Design the panel that closes the back of a bench robot's base and serves as the front of its electrics drawer. We build 300 a year. Measure from the middle of the lower edge, x to the right as seen from the robot's front.

- Back of the base, to be covered to its outline: 640 x 120.
- Base: M4 threads at x ±301, heights 5.5 and 108. Their screws also earth the base.
- Drawer rim behind: M3 threads at x ±120, height 23.
- Fan inside, 60 square, centred at (0, 60), M4 threads on a 50 square. It needs an air opening that fingers can't enter.
- Mains inlet at (215, 55): body 27.4 x 31.4, two M3 screws 40 apart across.
- M4 earth stud at (165, 42).
- Two air unions with 12 mm threads at x ±270, height 30.
- Hands pull the drawer by this panel, so no sharp edges. Our tumbler stops at 300 mm length.

Everything here lies in one plane, so a flat laser-cut sheet does the job without a bend. Steel DC01 of 1.5 mm gives the mains inlet and the earth stud a conductive wall; powder coat protects it and is kept off where the earth lug sits and under the heads of the four corner screws, which earth the base.

The sheet is 640 x 120 mm with 2 mm corner radii. In front of the fan are seven upright slots, 4 mm wide and 44 high at 6 mm pitch. They pass air but no finger. The inlet's two screws go into pressed-in M3 nuts, since the inlet is fitted from outside and the sheet is too thin to tap. The fan and the base bring their own threads, so those holes are plain.

The panel is too long for the tumbler. The router therefore breaks the outline and the slots by 0.3 mm on both faces before coating.

The bare sheet would give hands nothing to pull the drawer by: it lies flush with the base, and no opening takes a finger. It therefore carries two upright bow handles with M4 threads 64 mm apart, on 4.5 mm holes at x ±100, heights 38 and 102. M4 x 8 screws hold them from inside.

The model, in CadQuery:

```python
"""Rear panel."""

import cadquery as cq


def grid(us, vs):
    return [(u, v) for u in us for v in vs]


def pair(half, middle=0):
    return (middle - half, middle + half)


def shifted(points, *centres):
    return [(u + a, v + b) for a, b in centres for u, v in points]


CLEARANCE = {3: 3.4, 4: 4.5, 5: 5.5, 6: 6.6, 8: 9}  # ISO 273 medium
SHEET = 1.5
CLINCH_HOLE = 4.2  # self-clinching nut M3
EDGE_BREAK = 0.3  # on cut edges that a hand meets, where the piece is too long to be tumbled
BASE_W = 640
BASE_H = 120
SILL_H = 10
SIDE_PORTS = (5.5, 108)
SIDE_PORT_IN = 19
REAR_SCREWS = grid(pair(BASE_W / 2 - SIDE_PORT_IN), SIDE_PORTS)
TRAY_SCREWS = grid(pair(120), [SILL_H + 13])
FAN_AT, FAN_HOLES = (0, 60), grid(pair(25), pair(25))
INLET_AT, INLET_CUT, INLET_HOLES = (215, 55), (28, 32), grid(pair(20), [0])  # IEC 60320 C14
EARTH_AT, BULKHEAD_HOLE = (165, 42), 12.5
HANDLE_HOLES = grid(pair(100), pair(32, 70))  # two upright bow handles, M4 threads 64 apart
Y_CHAIN_X = 270
TABLE_AIR_INLETS = grid(pair(Y_CHAIN_X), [30])

inlet = cq.Sketch().rect(*INLET_CUT).vertices().fillet(2)

panel = (
    cq.Workplane("XZ")
    .moveTo(0, BASE_H / 2)
    .rect(BASE_W, BASE_H)
    .extrude(-SHEET)
    .edges("|Y")
    .fillet(2)
    .pushPoints(shifted(grid(range(-18, 19, 6), [0]), FAN_AT))
    .slot2D(44, 4, 90)
    .cutBlind(-SHEET)
    .faces("|Y")
    .edges()
    .chamfer(EDGE_BREAK)
    .pushPoints(REAR_SCREWS + shifted(FAN_HOLES, FAN_AT) + HANDLE_HOLES + [EARTH_AT])
    .hole(CLEARANCE[4])
    .pushPoints([INLET_AT])
    .placeSketch(inlet)
    .cutBlind(-SHEET)
    .pushPoints(shifted(INLET_HOLES, INLET_AT))
    .hole(CLINCH_HOLE)
    .pushPoints(TABLE_AIR_INLETS)
    .hole(BULKHEAD_HOLE)
    .pushPoints(TRAY_SCREWS)
    .hole(3.8)
)

result = panel
```
